A buffer is needed where a spring-lifted arm of a printing press meets its turning disc. Positions are radial, from the disc's centre, with the arm raised.

- The arm pivots at 100 mm, 18 mm above the disc. As it comes down, its heel swings inward, towards the centre.
- The heel ends in a steel plate 48.8 mm wide, from 71.7 to 112.6 mm. Raised, this lies parallel to the disc and 8 mm above it. The buffer is fixed to it. The plate's inner edge is notched round the bolt named below, to a radius of 10.5 mm about the bolt's centre.
- A bolt head, 16 mm across flats and 6.4 mm high, stands on the disc at 69 mm. The buffer must clear it throughout the swing. Should the buffer fail, the arm's upper wall lands on this head.
- An arm without a screen is held up with 14 Nm and may land with an estimated 5 J.
- Oily inks and solvent splashes.
- 2,000 pieces a year.

NBR stands up to oil and white spirit, and at 80 Shore A it is firm enough to hold the arm without sagging much. Ketones and esters, such as acetone and ethyl acetate, swell it, so splashes of these must be wiped off at once. The gap sets the thickness at 8 mm, a stock sheet, so the pad can be punched with a steel-rule die and glued on.

It must not cover the whole plate. Anything outside the pivot's 100 mm moves down as the arm comes down, and would be driven into the disc. The pad therefore starts flush with the plate's inner edge and is 20 mm long, ending at 91.7 mm.

A notch of 10.5 mm radius makes way for the bolt head. Its centre is 5 mm outside the bolt's, because the pad swings inward over the head. That leaves 7 mm of rubber behind the notch. The remaining 746 mm² carries about 830 N at rest, or 1.1 MPa. The landing itself is still to be tested.

The model, in CadQuery:

```python
"""Heel pad.

x = 0 is the middle of the steel plate, 92.1 mm from the disc's centre, and x points outward.
z = 0 is the face that lands on the disc; the top face is glued to the plate.
"""

from math import cos, radians, sin
import cadquery as cq

INCH = 25.4
PILLOW_H = 18
PIVOT_R = 100
HEEL_BOLT_X, HEEL_BOLT_ROOM = 69, 10.5  # it backs up the heel pad
LIFT = 43
ARM_W = 2 * INCH
ARM_H = 1.125 * INCH
ARM_R = 2.5
CAP_L, CAP_W, CAP_T = ARM_H / sin(radians(LIFT)) - 1, ARM_W - 2, 2.66  # closes the mitred heel
PAD_L, PAD_T = 20, 8  # 80 Shore A; it lands on the disc and cushions an arm that rises without a screen
PAD_RELIEF = 5  # its notch is deeper than the cap's, so that it swings clear of the heel bolt's head
HEEL_X = -(PILLOW_H - PAD_T - CAP_T) / sin(radians(LIFT))
length = PAD_L
thickness = PAD_T
relief = PAD_RELIEF

plate = (
    cq.Workplane("XY")
    .moveTo((length - CAP_L) / 2, 0)
    .rect(length, CAP_W)
    .extrude(thickness)
    .moveTo(HEEL_BOLT_X + relief - PIVOT_R - HEEL_X * cos(radians(LIFT)), 0)
    .circle(HEEL_BOLT_ROOM)
    .cutBlind(thickness)
    .faces("<X or >X")
    .edges("|Z")
    .fillet(ARM_R)
)

result = plate
```
